In the gearbox of a small toy drive, this gear takes the motor's speed down for the first time and hands it on. Distances are along its shaft from the gearbox's datum plane.

- Turns freely on a fixed steel pin, 2.0 mm across.
- Walls at 14.8 and 28.3 limit it endways.
- Input: motor pinion of 9 teeth, module 0.5, shifted +0.4, centres 9.7 mm, teeth from 14.7 to 16.7; reduction 3.33:1.
- Output: a wheel of 30 teeth, module 0.5, shifted -0.4, centres 9.95 mm, from 17.4 to 19.1; reduction 3:1.
- 3,300 rpm unloaded; torque up to 0.006 N m; greased for life.
- It must not tilt on its pin or wander out of mesh.
- It drops over the pin by hand during assembly.
- Yearly need: 120,000.

The two reductions fix 30 teeth on the wheel and 10 on the pinion. At 0.006 N m the wheel's teeth see only 0.8 N, so a plain disc 1.5 mm thick is enough. Acetal suits the speed and the steel pin.

The teeth would fill only a third of the space between the walls, and so short a gear would tilt. I carry a slim hub, 3.7 mm at its root, right across. The gear is 13.2 mm long in a 13.5 mm space, which leaves 0.3 mm of float and holds both meshes in their tracks.

Two core pins meet at the middle of the bore. It is 2.1 mm there and opens to 2.24 at the ends, so it can be drawn from both sides. A small chamfer at the wheel end helps the gear onto its pin. The gate sits in a dimple 0.3 mm deep in that end face, so its scar cannot rub on the wall. The pinion is shifted +0.4 to thicken its ten small teeth.

The part in CadQuery (millimetres):

```python
"""First gear. z runs along the shaft as the brief's distances do, but z = 0 is the wheel's face toward the gear plate,
15.1 from the datum plane. The gear plate is the wall at 14.8."""

import math
import cadquery as cq

PLAY = 0.1  # beyond the pinion the hub's radius is so much smaller than at the wheel
DRAFT = 0.6
SLOPE = math.tan(math.radians(DRAFT))
LEAD_IN = 0.3
MESHES = [dict(module=0.5, pinion=9, wheel=30, wheel_shift=-0.4, track=(15.1, 16.6)),
          dict(module=0.5, pinion=10, wheel=30, wheel_shift=-0.4, track=(17.4, 19.1))]  # from the motor on
PINION_SHIFT, FINE_BACKLASH, FINE_DEDENDUM, ROOT_ROUND = 0.4, 0.14, 1.35, 0.4  # in modules
PINION_SPARE = 0.3
GEAR_BORE = 2.1
GEAR_HUB = 3.9
GEAR_FLOAT = 0.15
GATE_AT, GATE_DIMPLE, GATE_SINK = 1.55, 1.4, 0.3  # keeps the gate's scar below a hub's thrust face
PLATE_Y = (12.6, 14.8)
COVER_Y = (28.3, 30.4)


def peg(x, d, z0, z1):
    """A round boss or hole that has its size at z0 and narrows by the draft toward z1."""
    way = 1 if z1 > z0 else -1
    plane = cq.Plane(origin=(0, 0, z0), xDir=(1, 0, 0), normal=(0, 0, way))
    return cq.Workplane(plane).moveTo(x, 0).circle(d / 2).extrude(abs(z1 - z0), taper=DRAFT)


def tooth_outline(z, teeth, module, shift):
    """Involute teeth of 20 degrees, one of them centred on +x. The lowest ROOT_ROUND modules of each gap are one arc."""
    pitch, pressure = module * teeth / 2, math.radians(20)
    base, tip, root = pitch * math.cos(pressure), pitch + module * (1 + shift), pitch - module * (FINE_DEDENDUM - shift)
    if shift > 0:
        tip -= module / 10  # keeps a land on the tips of a small pinion
    thick = module * (math.pi / 2 + 2 * shift * math.tan(pressure) - FINE_BACKLASH) / (2 * pitch)

    def involute(angle):
        return math.tan(angle) - angle

    def flank(r, k, side):
        angle = 2 * math.pi * k / teeth + side * (thick + involute(pressure) - involute(math.acos(min(base / r, 1))))
        return r * math.cos(angle), r * math.sin(angle)

    low = root + module * ROOT_ROUND
    foot = max(base, low)
    middle = (foot + tip) / 2
    outline = cq.Workplane("XY", origin=(0, 0, z)).moveTo(*flank(low, 0, -1))
    for k in range(teeth):
        if low < foot:
            outline = outline.lineTo(*flank(foot, k, -1))
        outline = (
            outline.threePointArc(flank(middle, k, -1), flank(tip, k, -1))
            .lineTo(*flank(tip, k, 1))
            .threePointArc(flank(middle, k, 1), flank(foot, k, 1))
        )
        if low < foot:
            outline = outline.lineTo(*flank(low, k, 1))
        outline = outline.threePointArc(flank(root, k + 0.5, 0), flank(low, k + 1, -1))
    return outline.close()


driven, drives = MESHES
low, wheel_top, pinion_top, high = (
    y - driven["track"][0]
    for y in (PLATE_Y[1] + GEAR_FLOAT, driven["track"][1], drives["track"][1] + PINION_SPARE, COVER_Y[0] - GEAR_FLOAT)
)

# the wheel stands on z = 0, with a hub down to the gear plate
gear = (
    tooth_outline(0, driven["wheel"], driven["module"], driven["wheel_shift"]).extrude(wheel_top)
    .union(peg(0, GEAR_HUB, 0, low))
    .union(tooth_outline(wheel_top, drives["pinion"], drives["module"], PINION_SHIFT).extrude(pinion_top - wheel_top))
    .union(peg(0, GEAR_HUB - 2 * PLAY, pinion_top, high))
)

mouth = GEAR_BORE + (high - low) * SLOPE  # two core pins meet at the bore's waist
for end in (low, high):
    gear = gear.cut(peg(0, mouth, end, (low + high) / 2))

lead_in = (
    cq.Workplane("XZ")
    .polyline([(0, low), (mouth / 2 + LEAD_IN, low), (0, low + mouth / 2 + LEAD_IN)])
    .close()
    .revolve(360, (0, 0, 0), (0, 1, 0))
)
gear = gear.cut(lead_in).cut(peg(GATE_AT, GATE_DIMPLE, low, low + GATE_SINK))

result = gear
```
